At a robot's hip, one piece joins the cross-lying hip drive to the upright waist actuator, under 155 N m of bending and 110 N m of twist; 50 a year. From the crossing of hip and waist axes, the drive's 128 mm flange bears at 44 mm to one side (M4 on a 119 mm circle) and its 92 mm body runs inward to 28 mm past centre; a hollow pin with a 36 mm spigot and four M4 on a 54 mm circle bears at 60 mm on the other side, where cables come in and climb to the waist's bore. The waist actuator, 80 mm across with a 60 x 16 mm rear cap and six M4 on a 71 mm circle, sits at 88 mm height; covers leave a 129 mm barrel and an 81 mm column, held by M3 screws 34 mm ahead and behind on the pin side, and above the barrel nothing below 78 mm may stand over 23 mm forward.

Two cheeks, a bridge and a short column do this, and I mill them from one block of 7075 so that both axes are cut in the same piece.

The cheeks are 8 mm thick. The drive's cheek has a 92 mm bore and stops 54 mm above the axis, so it uses six of the flange's eight screw places. The bridge starts at 50 mm, which clears the drive's body by 4 mm, and is 10 mm thick.

The column is 80 mm across with a 60 mm bore for the actuator's cap. Its front is cut back to 22 mm to keep the forward space free, which leaves a 5 mm roof. There one short M4 x 12 holds the actuator, its head ending at 79 mm; the other five are M4 x 45 and pass the full 38 mm. Under 155 N m the most loaded screw sees 2 × 155 / (6 × 0.0355) = 1.5 kN.

A 16 mm wide window leads the cables from the pin's cheek into the column, and four small holes in that cheek take their ties.

The model, in build123d:

```python
"""Hip block."""

import math
from functools import cache
from typing import NamedTuple
from build123d import *

def polar(radius, degrees):
    return radius * math.cos(math.radians(degrees)), radius * math.sin(math.radians(degrees))


def circle_of(diameter, count, start=0):
    return [polar(diameter / 2, start + 360 * k / count) for k in range(count)]


def across(axis, at=0):
    """The sketch plane square to an axis. Its two coordinates are (y, z) for X, (x, z) for Y and (x, y) for Z."""
    return {"X": Plane.YZ.offset(at), "Y": Plane.XZ.offset(-at), "Z": Plane.XY.offset(at)}[axis]


def slab(sketch, axis, start, end):
    """A flat outline, extruded from start to end along an axis."""
    a, b = across(axis, start), across(axis, end)
    solids = [Solid.extrude(a * face, b.origin - a.origin) for face in sketch.faces()]
    return solids[0] if len(solids) == 1 else Compound(solids)


def rod(d, axis, start, end, at=(0, 0)):
    a, b = (across(axis, v).from_local_coords(at) for v in (start, end))
    return Solid.make_cylinder(d / 2, abs(end - start), Plane(a, z_dir=b - a))


def block(x0, x1, y0, y1, z0, z1):
    return Solid.make_box(abs(x1 - x0), abs(y1 - y0), abs(z1 - z0), Plane((min(x0, x1), min(y0, y1), min(z0, z1))))


def contour(*corners):
    """A flat outline through corners (u, v) or (u, v, radius)."""
    face = Face(Wire.make_polygon([c[:2] for c in corners]))
    for u, v, *radius in corners:
        if radius and radius[0]:
            face = face.fillet_2d(radius[0], [face.vertices().sort_by_distance((u, v, 0))[0]])
    return face if face.normal_at().Z > 0 else -face


def oblong(u0, u1, v0, v1, radius=0):
    return contour((u0, v0, radius), (u1, v0, radius), (u1, v1, radius), (u0, v1, radius))


def both_sides(corners):
    return [*corners, *((-u, *rest) for u, *rest in reversed(corners))]


def turned(*corners, axis="Z"):
    """A solid of revolution through corners (radius, place along the axis)."""
    plane = {"X": Plane((0, 0, 0), (0, 1, 0), (0, 0, -1)), "Y": Plane.XY, "Z": Plane.XZ}[axis]
    return Solid.revolve(plane * contour(*corners), 360, getattr(Axis, axis))


def cut(*solids):
    add(list(solids), mode=Mode.SUBTRACT)


LEAD = 0.5
PITCH = {2.5: 0.45, 3: 0.5, 4: 0.7, 5: 0.8, 6: 1}
CLEARANCE = {2.2: 2.6, 2.5: 2.9, 2.9: 3.4, 3: 3.4, 4: 4.5, 5: 5.5, 6: 6.6}
COUNTERBORE = {2.2: 5, 2.5: 5, 2.9: 6.5, 3: 6.5, 4: 8, 5: 10, 6: 11}


class Screws(NamedTuple):
    """A set of like screws. Each seat is the face under a head; grip is the unthreaded length, well the room bored above the seat."""
    name: str
    kind: str
    d: float
    length: float
    grip: float
    well: float
    seats: list

    def at(self, frame):
        return self._replace(seats=[frame * place for place in self.seats])


def screws(name, grip, *seats, well=0):
    kind, size = name.split()
    d, length = (float(v) for v in size.lstrip("M").split("x"))
    return Screws(name, kind, d, length, grip, well, [Plane(point, z_dir=way).location for point, way in seats])


def pattern(name, grip, way, level, points, well=0):
    """Screws whose heads look along way ("+X", "-Z") and bear at level."""
    out = [float(way[0] + "1") * (axis == way[1]) for axis in "XYZ"]
    return screws(name, grip, *[(across(way[1], level).from_local_coords(p), out) for p in points], well=well)


def clear(*sets):
    """Clearance holes and counterbores."""
    for s in sets:
        cut(*[place * rod(CLEARANCE[s.d], "Z", -s.grip - 0.1, 0) for place in s.seats])
        if s.well:
            cut(*[place * rod(COUNTERBORE[s.d], "Z", 0, s.well) for place in s.seats])


def tap(*sets, through=0):
    """Tapped holes, blind or through a wall; pilot holes for screws that form their own thread."""
    for s in sets:
        if s.kind == "TAPPING":
            hole = rod(round(0.78 * s.d, 1), "Z", -s.grip, -s.length - 1.5)
        elif through:
            hole = rod(s.d, "Z", -s.grip, -s.grip - through)
        else:
            r, core, end = s.d / 2, (s.d - PITCH[s.d]) / 2, -s.length - 2 * PITCH[s.d]
            hole = turned((0, -s.grip), (r, -s.grip), (r, end), (core, end), (core, end - 2 * PITCH[s.d]), (0, end - 2 * PITCH[s.d]))
        cut(*[place * hole for place in s.seats])


def tie_holes(axis, start, end, *points, d=4.5):
    cut(*[rod(d, axis, start, end, point) for point in points])


def seat(d, axis, mouth, floor, at=(0, 0)):
    """Cuts a bore that locates something, with its lead-in."""
    a, b = (across(axis, v).from_local_coords(at) for v in (mouth, floor))
    r, depth = d / 2, abs(floor - mouth)
    cut(Plane(a, z_dir=b - a) * turned((0, 0), (r + LEAD, 0), (r, LEAD), (r, depth), (0, depth)))


class Module(NamedTuple):
    """A hollow actuator. Its output face lies at z = 0 and looks up; it is bolted by the shoulder round its rear cap."""
    title: str
    d: float
    length: float
    cap: tuple  # diameter, length
    flange: float
    pilot: float
    bore: float
    output: tuple  # bolt circle, count, first angle, thread
    case: tuple
    plug: str
    socket: tuple  # distance from the axis, depth of its mouth
    eyes: tuple  # for cable ties: distance from the axis, height over the cap
    grams: float
    torque: tuple  # rated, peak

    @property
    def shoulder(self):
        return self.length - self.cap[1]

    @property
    def eye(self):
        """The two cable tie eyes beside the bore: distance from the axis, z of their backs."""
        return self.eyes[0], -self.length - self.eyes[1]


BRAKED = "with brake and release input, two encoders and driver"
MODULES = {
    "Module 80": Module(f"hollow joint actuator 80 x 80, strain wave 100:1, 48 V 300 W, {BRAKED}",
                        80, 80, (60, 16), 58, 26, 18, (46, 6, 30, 4), (71, 6, 30, 4), "Micro-Fit 2x3", (21, 8), (12, 4.5), 1290, (75, 110)),
    "Module 70": Module(f"hollow joint actuator 70 x 72, high-torque size 17 strain wave 120:1, 48 V 200 W, {BRAKED}",
                        70, 72, (54, 16), 50, 20, 13, (38, 6, 0, 4), (62, 6, 30, 3), "Micro-Fit 2x3", (14, 10), (9.5, 2.5), 900, (46, 70)),  # 0.64 N m x 120 x 0.6; the gear bears 51 as a mean
    # The long-stator size: its 14 mm stack takes 4 mm from the cap. 0.46 N m x 100 x 0.6, and 3000 rpm for 180 deg/s
    "Module 60": Module(f"hollow joint actuator 60 x 66, strain wave 100:1, 50 x 14 motor of 48 V 150 W, {BRAKED}",
                        60, 66, (44, 14), 42, 16, 10, (32, 6, 0, 3), (53, 6, 0, 3), "Micro-Fit 2x3", (13, 9), (8, 3.5), 600, (27, 37)),
    "Module 52": Module(f"hollow joint actuator 52 x 65, size 11 strain wave 100:1, 48 V 40 W, {BRAKED}",
                        52, 65, (36, 14), 36, 14, 8, (27, 4, 45, 3), (45, 4, 45, 3), "JST PA 5", (11, 9.5), (11, 0), 400, (7.7, 11)),
    # Module 52 with a tool flange for its output
    "Tool module": Module(f"hollow joint actuator 52 x 65 with ISO 9409-1-31.5-4-M5 flange, size 11 strain wave 100:1, 48 V 40 W, {BRAKED}",
                          52, 65, (36, 14), 40, 20, 8, (31.5, 4, 0, 5), (45, 4, 45, 3), "JST PA 5", (11, 9.5), (11, 0), 410, (7.7, 11)),
    # The gear, motor and brake of Module 52, without its hollow shaft and its deep cap: 0.13 N m x 100 x 0.6; the gear bears 8.9 as a mean
    "Wrist module": Module(f"joint actuator 52 x 52, size 11 strain wave 100:1, 48 V 40 W, {BRAKED}",
                           52, 52, (36, 4), 36, 14, 0, (27, 4, 45, 3), (45, 4, 45, 3), "JST PA 5", (11, 2), (8, 0), 380, (7.7, 11)),
    "Module 44": Module("hollow joint actuator 44 x 47, size 8 strain wave 100:1, 48 V 15 W, with two encoders and driver",
                        44, 47, (31, 15), 30, 12, 6, (22, 4, 45, 3), (38, 4, 45, 2.5), "Micro-Fit 2x2", (9.2, 12.5), (6, 0), 220, (2.4, 4.8)),
    "Steering module": Module("hollow steering actuator 60 x 44, planetary 40:1, 48 V 60 W, with crossed roller bearing, encoder and driver",
                              60, 44, (44, 10), 42, 16, 10, (32, 4, 45, 4), (53, 4, 45, 3), "Micro-Fit 2x3", (14, 2), (8, 10.5), 420, (8, 19))}
M80, M70, M60, M52, TOOL, WRIST, M44, STEER = MODULES.values()


def case_screws(m, grip, length, kind="ISO4762", well=0):
    circle, count, start, d = m.case
    return pattern(f"{kind} M{d}x{length}", grip, "-Z", -m.shoulder - grip, circle_of(circle, count, start), well)


def module_at(origin, looks, sockets):
    """A module's place: the middle of its output face, the way that looks, and the side on which its inlet socket lies."""
    return Plane(origin, Vector(sockets).cross(Vector(looks)), looks).location


DRIVE_FLANGE_D = 128
MOTOR_D = 92
FLANGE_Z = -28
FLANGE_END = -36
FLANGE_HOLES = circle_of(119, 8, 22.5)
HIP_DRIVE_SCREWS = pattern("ISO4762 M4x16", 8, "+Z", FLANGE_Z, [(x, y) for x, y in FLANGE_HOLES if x < 50])
PEDESTAL_X = 80
PLATE_T = 8
SHANK_PLATE_X = PEDESTAL_X + FLANGE_Z
PIN_PILOT = 36
DRIVE_AT = module_at((PEDESTAL_X, 0, 0), (1, 0, 0), (0, -1, 0))
PIN_AT = module_at((-SHANK_PLATE_X - PLATE_T, 0, 0), (-1, 0, 0), (0, 0, 1))
PIN_SCREWS = pattern("ISO4762 M4x12", 5, "+Z", 5, circle_of(54, 4, 45))
LANE_PITCH = 9
HIP_CHEEK_X, HIP_BRIDGE_Z, HIP_BRIDGE_W, HIP_WEB_Z, WAIST_SEAT, HIP_IDLE_R = PEDESTAL_X + FLANGE_END, (50, 60), 44, 54, 88, 34
HIP_TIE_Z, HIP_WINDOW_W = 38, 16  # the torso's cables are tied to the idle cheek, and reach the waist's bore through a window
WAIST_AT = module_at((0, 0, WAIST_SEAT + M80.shoulder), (0, 0, 1), (0, 1, 0))
THROAT_ROOF = 5
WAIST_CASE_SCREWS, THROAT_SCREW = (case_screws(M80, grip, length).at(WAIST_AT) for grip, length in ((WAIST_SEAT - HIP_BRIDGE_Z[0], 45), (THROAT_ROOF, 12)))
WAIST_CASE_SCREWS = WAIST_CASE_SCREWS._replace(seats=[place for place in WAIST_CASE_SCREWS.seats if place.position.Y > -HIP_BRIDGE_W / 2])
THROAT_SCREW = THROAT_SCREW._replace(seats=[place for place in THROAT_SCREW.seats if place.position.Y < -HIP_BRIDGE_W / 2])
HIP_COVER_SCREWS = screws("ISO7380 M3x8", 3, *[((-SHANK_PLATE_X - PLATE_T / 2, s * (HIP_IDLE_R + 3), 0), (0, s, 0)) for s in (1, -1)], well=40)


def lane_holes(lanes, bars):
    return [((k - lanes / 2) * LANE_PITCH, z) for k in range(lanes + 1) for z in bars]


@cache
def make_hip_block():
    under, over = HIP_BRIDGE_Z
    idle = -SHANK_PLATE_X - PLATE_T
    with BuildPart() as hip:
        with BuildSketch(across("X", HIP_CHEEK_X)):
            Circle(DRIVE_FLANGE_D / 2)
            add(oblong(-70, 70, -70, HIP_WEB_Z), mode=Mode.INTERSECT)
        extrude(amount=-PLATE_T)
        with BuildSketch(across("X", idle)):
            add(contour(*both_sides([(HIP_IDLE_R, -HIP_IDLE_R, 26), (HIP_IDLE_R, 20, 10), (HIP_BRIDGE_W / 2, 42, 12), (HIP_BRIDGE_W / 2, over)])))
        extrude(amount=PLATE_T)
        for top, end, half_cheek in ((over, HIP_CHEEK_X, HIP_BRIDGE_W / 2), (HIP_WEB_Z, 0, 33)):
            with BuildSketch(across("Z", under)) as bridge:
                add([oblong(idle, end, -HIP_BRIDGE_W / 2, HIP_BRIDGE_W / 2), oblong(HIP_CHEEK_X - PLATE_T, HIP_CHEEK_X, -half_cheek, half_cheek)])
                Circle(M80.d / 2)
                fillet([v for v in bridge.vertices() if 30 < abs(v.X) < 38 and abs(v.Y) < 25], 4.5)
            extrude(amount=top - under)
        add(rod(M80.d, "Z", under, WAIST_SEAT))
        cut(block(-M80.d / 2, HIP_CHEEK_X - PLATE_T, -M80.d, -HIP_BRIDGE_W / 2, under, WAIST_SEAT - THROAT_ROOF))
        seat(M80.cap[0], "Z", WAIST_SEAT, under)
        seat(MOTOR_D, "X", HIP_CHEEK_X, HIP_CHEEK_X - PLATE_T)
        seat(PIN_PILOT, "X", idle, -SHANK_PLATE_X)
        cut(slab(oblong(2 - SHANK_PLATE_X, -20, -HIP_WINDOW_W / 2, HIP_WINDOW_W / 2, 6.5), "Z", under, WAIST_SEAT))
        tie_holes("X", idle, -SHANK_PLATE_X, *lane_holes(3, [HIP_TIE_Z]), d=3.4)
        clear(WAIST_CASE_SCREWS, THROAT_SCREW)
        tap(HIP_DRIVE_SCREWS.at(DRIVE_AT), PIN_SCREWS.at(PIN_AT), through=PLATE_T)
        tap(HIP_COVER_SCREWS)
    return hip.part


result = make_hip_block()
```
